I need the crosspiece that ties a robot's two base rails together and carries its battery tray. Take the midpoint between the rails, level with their tops, as datum: x across, z up. The rails are 25.4 mm square steel tube, with inner faces at x = ±171.6. Two steel bearing plates stand on your top face at x = ±140 to ±142.7. In a hard landing each presses down with 0.5 kN.

The tray's sheet lies at z = 0 and has clearance holes for M6 at x = ±69, each loaded with 35 N. Its screws can only be put in from below, and their heads are 10.5 mm across. Stay between z = 0 and z = -30, because the floor is close. Indoor use, some grit. Every gram counts. Two a year.

The loads are small and sit near the ends, so a light tube will do. I use 25.4 mm square S355 with a 1.2 mm wall: it matches the rails, welds to them and lies flush at top and bottom. It is sawn square to 343.2 mm, the gap between the rails.

At x = ±69 the upper wall has 6.6 mm holes. Below them, 12 mm holes in the lower wall let the screw heads pass, so they bear on the inside of the upper wall. A screw through both walls would squeeze the tube.

This is also the weakest section. Bending there is about 0.5 kN × 30 mm plus 35 N × 103 mm, or 19 N m. With the holes taken off, the section modulus is about 560 mm³, which gives 34 MPa. A thicker wall would only add weight.

The model, in CadQuery:

```python
"""Base cross tube. The origin is the tube's middle, 12.7 mm below the brief's datum."""

import cadquery as cq

BASE, BASE_WALL = 25.4, 1.2  # square steel tube of the base
CORNER = 2  # outside corner of all square and flat tube
CLEAR = {3: 3.4, 4: 4.5, 5: 5.5, 6: 6.6, 8: 9, 10: 11}  # clearance holes
ACCESS = {6: 12, 8: 15}  # lets a screw's head through a tube's near wall, to bear on the far one
CAGE_X = 197
BASE_CROSS_L = 2 * (CAGE_X - BASE)
TRAY_BOLT_X = 69

bore = (
    cq.Workplane("XY")
    .box(BASE_CROSS_L, BASE - 2 * BASE_WALL, BASE - 2 * BASE_WALL)
    .edges("|X")
    .fillet(CORNER - BASE_WALL)
)

tube = (
    cq.Workplane("XY")
    .box(BASE_CROSS_L, BASE, BASE)
    .edges("|X")
    .fillet(CORNER)
    .cut(bore)
    .faces(">Z")
    .workplane(origin=(0, 0, 0))
    .rarray(2 * TRAY_BOLT_X, 1, 2, 1)
    .hole(CLEAR[6])
    .faces("<Z")
    .workplane(origin=(0, 0, 0))
    .rarray(2 * TRAY_BOLT_X, 1, 2, 1)
    .hole(ACCESS[6], BASE / 2)
)

result = tube
```
